- Closes the gear side of a robot's wrist, holds its grease and supports three gears.
- Datum: the fork's flat face and the wheel's axis; heights run outward.
- Fork outline: arcs of 152 mm radius about the wheel and 88 mm about the motor, 340 mm behind, joined by tangents. Twenty-six M6 threads run 11 mm inside the edge; two 8 mm dowels, 141 mm ahead of the wheel and 417 mm behind it, stand 10 mm out. A gasket fills 0.8 mm.
- Gears reach 36 mm height.
- Wheel's outer bearing: 58 mm outside, from 40 to 47 mm.
- Two idler pins, 125 and 245 mm behind the wheel: 36 mm spigots, with 5 mm thick caps of 100 and 76 mm seated at 52 mm, held by six M4 screws each on circles of 86 and 62 mm. Each carries 2.6 kN sideways.
- Height limit 65 mm, as the wrist folds close to the arm.
- User's cable guide: M5 threads in the outer face, at six of eight places on a 100 mm circle about the wheel; the two toward the motor stay free.
- Light; IP67; greasing from outside.
- 300 a year.

This cover is also a bearing housing, so sheet metal is out. It hangs at the arm's far end, so I cast it in A356 in sand, then mill face, seats and holes in relation to the dowels.

The ceiling is at 40 mm, which gives the gears 4 mm of air. The flat outer face is at 57 mm, inside the limit. The 17 mm roof between them gives each pin about 10 mm of bore behind its sunk cap and O-ring, and holds the wheel's bearing in a pocket 8 mm deep with 9 mm left behind it.

From the flat top the sides curve down to the fork's outline. The inside starts 21 mm in from the edge, so the gasket gets a broad land. Screws stand about 53 mm apart, on 9 mm of metal, in notches open to the outside where a key reaches them.

Four M12 × 1.5 ports let new grease in and old grease out.

CAD program (CadQuery, mm):

```python
"""Gear cover, in the wrist's coordinates: the wheel's axis (J5) is the y axis, the fork's flat face lies at y = -148,
outward is -y and the motor lies toward -x. A cheek is one side of the fork."""

import math
import cadquery as cq

STOCK = 3  # machining allowance on castings
TIGHT = 0.02
SQUEEZED = 0.8
DOWEL = (8, 20)
PITCH = {3: 0.5, 4: 0.7, 5: 0.8, 6: 1, 8: 1.25, 10: 1.5, 12: 1.75, 16: 2, 20: 2.5, 24: 3}
CLEAR = {3: 3.4, 4: 4.5, 5: 5.5, 6: 6.6, 8: 9, 10: 11, 12: 13.5, 16: 17.5, 20: 22}
HEAD = {3: 5.5, 4: 7, 5: 8.5, 6: 10, 8: 13, 10: 16, 12: 18, 16: 24, 20: 30}
CENTRE = ((0, 0),)


def outward(y):
    """A workplane at height y that faces -y; its coordinates are x and z."""
    return cq.Workplane("XZ", origin=(0, y, 0))


def polar(r, angle, x=0):
    return x + r * math.cos(math.radians(angle)), r * math.sin(math.radians(angle))


def ring(pcd, count):
    return [polar(pcd / 2, 180 / count + 360 * k / count) for k in range(count)]


def spun(y, profile, points=CENTRE):
    """Solids of revolution about outward axes, from (radius, height above y) corners."""
    solid = cq.Workplane("XZ").polyline(profile).close().revolve(360, (0, 0, 0), (0, 1, 0)).val()
    return outward(y).pushPoints(points).eachpoint(lambda loc: solid.moved(loc), True)


def threaded(y, points, size, engaged, depth=None):
    thread = math.ceil(engaged + 2 * PITCH[size])
    depth = depth or math.ceil(thread + 2 * PITCH[size])
    d = round(size - PITCH[size], 2)
    mouth = [(size / 2, 0), (size / 2, -thread), (d / 2, -thread)]
    return spun(y, [(0, 0), *mouth, (d / 2, -depth), (0, -depth - 0.3 * d)], points)


def pitch_d(gear):
    module, teeth = gear
    return module * teeth


CORD = 2  # O-rings; their grooves squeeze them by a fifth
GLAND_DEPTH = 0.8 * CORD

PLUG_D = 12
PLUG_COLLAR = 17

WRIST_PINION = (2.5, 28)  # module, teeth
CHEEK_OUT = 148
RIM = 11  # from a cheek's edge to its screws
J5_WHEEL, IDLER = (2.5, 52), (2.5, 48)
IDLER_X = (-(pitch_d(J5_WHEEL) + pitch_d(IDLER)) / 2, -(pitch_d(J5_WHEEL) + 3 * pitch_d(IDLER)) / 2)
J5_MOTOR_X = IDLER_X[1] - (pitch_d(IDLER) + pitch_d(WRIST_PINION)) / 2
GEAR_CHEEK = (152, 88)  # radius about J5 and about the motor
J5_MOTOR_Y = -120
J5_WHEEL_BEARING, J5_WHEEL_SHOULDER = (45, 58, 7), 68  # 61809 in the gear cover, so that the wheel lies between two bearings
COVER_Y = -CHEEK_OUT - SQUEEZED
GEAR_COVER_TOP, GEAR_CEILING, GEAR_FLAT = -205, -188, (74, 50)
CAP_DS, CAP_SUNK, CAP_PILOT = (100, 76), 5, 36


def flank_angle(radii):
    """Where the tangents of a cheek's outline touch its circles."""
    return 90 + math.degrees(math.asin((radii[0] - radii[1]) / -J5_MOTOR_X))


def drop(y, radii):
    """A cheek's outline: circles about J5 and about the motor, joined by their tangents."""
    big, small = radii
    flank = flank_angle(radii)
    return (
        outward(y)
        .moveTo(*polar(big, -flank))
        .threePointArc((big, 0), polar(big, flank))
        .lineTo(*polar(small, flank, J5_MOTOR_X))
        .threePointArc((J5_MOTOR_X - small, 0), polar(small, -flank, J5_MOTOR_X))
        .close()
        .val()
    )


def round_drop(radii, inset, count):
    """Evenly spaced screws along a cheek's edge, mirrored about its middle line."""
    big, small = (r - inset for r in radii)
    flank = flank_angle(radii)
    half = (
        cq.Workplane("XY")
        .moveTo(big, 0)
        .threePointArc(polar(big, flank / 2), polar(big, flank))
        .lineTo(*polar(small, flank, J5_MOTOR_X))
        .threePointArc(polar(small, (flank + 180) / 2, J5_MOTOR_X), (J5_MOTOR_X - small, 0))
        .wire()
        .val()
    )
    spots = [half.positionAt((2 * k + 1) / count) for k in range(count // 2)]
    return [(p.x, side * p.y) for side in (1, -1) for p in spots]


def rim_notches(y, points, size, height):
    """Room for the heads of a cover's screws, square to its edge."""
    d = HEAD[size] + 2
    places = []
    for x, z in points:
        seen = [abs(math.degrees(math.atan2(z, x - centre))) for centre in (0, J5_MOTOR_X)]
        turn = math.copysign(sorted([flank_angle(GEAR_CHEEK), *seen])[1], z)
        places.append(cq.Location(cq.Vector(x, z, 0), cq.Vector(0, 0, 1), turn) * cq.Location(cq.Vector(d / 2, 0, 0)))
    return outward(y).placeSketch(cq.Sketch().push(places).slot(d, d)).extrude(height)


def dome(rim, flat, start, top, crown):
    """A cover's outside or inside: from the rim's outline up to a flat; crown: (share of the height, share of the way in)."""
    outlines = [
        drop(start + (top - start) * up, [a + (b - a) * inward for a, b in zip(rim, flat)]) for up, inward in crown
    ]
    return cq.Workplane(obj=cq.Solid.makeLoft(outlines))


CROWN = ((0, 0), (0.25, 0.04), (0.5, 0.2), (0.75, 0.52), (1, 1))
TOP_PLUGS = (GEAR_COVER_TOP + 3, [(-62, 41), (-62, -41)])
SIDE_PLUGS = (-178, [(-62, -94), (-300, 62)])
SCREW_POINTS = round_drop(GEAR_CHEEK, RIM, 26)
SCREW_Y = COVER_Y - 9

# casting, with bosses inside for the plugs on its side
room = dome([r - 21 for r in GEAR_CHEEK], (82, 57), COVER_Y + STOCK + 1, GEAR_CEILING, CROWN)
room = room.cut(spun(SIDE_PLUGS[0], [(0, -14), (14, -14), (16, 30), (0, 30)], SIDE_PLUGS[1]))
cover = dome(GEAR_CHEEK, [r - 3 for r in GEAR_FLAT], COVER_Y + STOCK, GEAR_COVER_TOP - 2, CROWN).cut(room)

# sealing face and top
cover = cover.cut(outward(COVER_Y).rect(-3 * J5_MOTOR_X, 3 * GEAR_CHEEK[0]).extrude(-(STOCK + 1)))
cover = cover.cut(outward(GEAR_COVER_TOP).center(-158, 0).rect(500, 170).extrude(3))

# seats of the idlers' caps: bore, O-ring recess and sunk floor, with the caps' screws
cap_y = GEAR_COVER_TOP + CAP_SUNK
for x, d in zip(IDLER_X, CAP_DS):
    bore, recess = CAP_PILOT / 2, CAP_PILOT / 2 + 2 * CORD
    bottom = cap_y - GEAR_CEILING - 1
    profile = [
        (0, bottom),
        (bore, bottom),
        (bore, -GLAND_DEPTH - 0.5),
        (bore + 0.5, -GLAND_DEPTH),
        (recess, -GLAND_DEPTH),
        (recess, 0),
        ((d + 1) / 2, 0),
        ((d + 1) / 2, CAP_SUNK),
        (0, CAP_SUNK),
    ]
    cover = cover.cut(spun(cap_y, profile, [(x, 0)]))
    cover = cover.cut(threaded(cap_y, [(x + px, pz) for px, pz in ring(d - 14, 6)], 4, 5.5, 8.5))

# the K7 bore of the wheel's bearing; with 1 to spare behind it, the reducer alone locates the wheel
seat_r, seat_depth = (J5_WHEEL_BEARING[1] - TIGHT) / 2, J5_WHEEL_BEARING[2] + 1
cover = cover.cut(
    spun(
        J5_MOTOR_Y - J5_WHEEL_SHOULDER,
        [(0, 0), (seat_r + 1, 0), (seat_r, 1), (seat_r, seat_depth), (0, seat_depth)],
    )
)

# the cover's screws and dowels
cover = cover.cut(rim_notches(SCREW_Y, SCREW_POINTS, 6, 32))
cover = cover.cut(outward(SCREW_Y).pushPoints(SCREW_POINTS).circle(CLEAR[6] / 2).extrude(-(9 + SQUEEZED + 1)))
cover = cover.cut(
    spun(
        COVER_Y,
        [(0, 0), (DOWEL[0] / 2, 0), (DOWEL[0] / 2, DOWEL[1] / 2), (0, DOWEL[1] / 2 + 0.3 * DOWEL[0])],
        [(GEAR_CHEEK[0] - RIM, 0), (J5_MOTOR_X - GEAR_CHEEK[1] + RIM, 0)],
    )
)

# grease ports
for y, points in (TOP_PLUGS, SIDE_PLUGS):
    cover = cover.cut(outward(y).pushPoints(points).circle((PLUG_COLLAR + 3) / 2).extrude(28))
    cover = cover.cut(outward(y).pushPoints(points).circle(PLUG_D / 2).extrude(-22))

# for the user's cable guide
cover = cover.cut(threaded(GEAR_COVER_TOP, ring(100, 8)[:3] + ring(100, 8)[5:], 5, 5))

result = cover
```
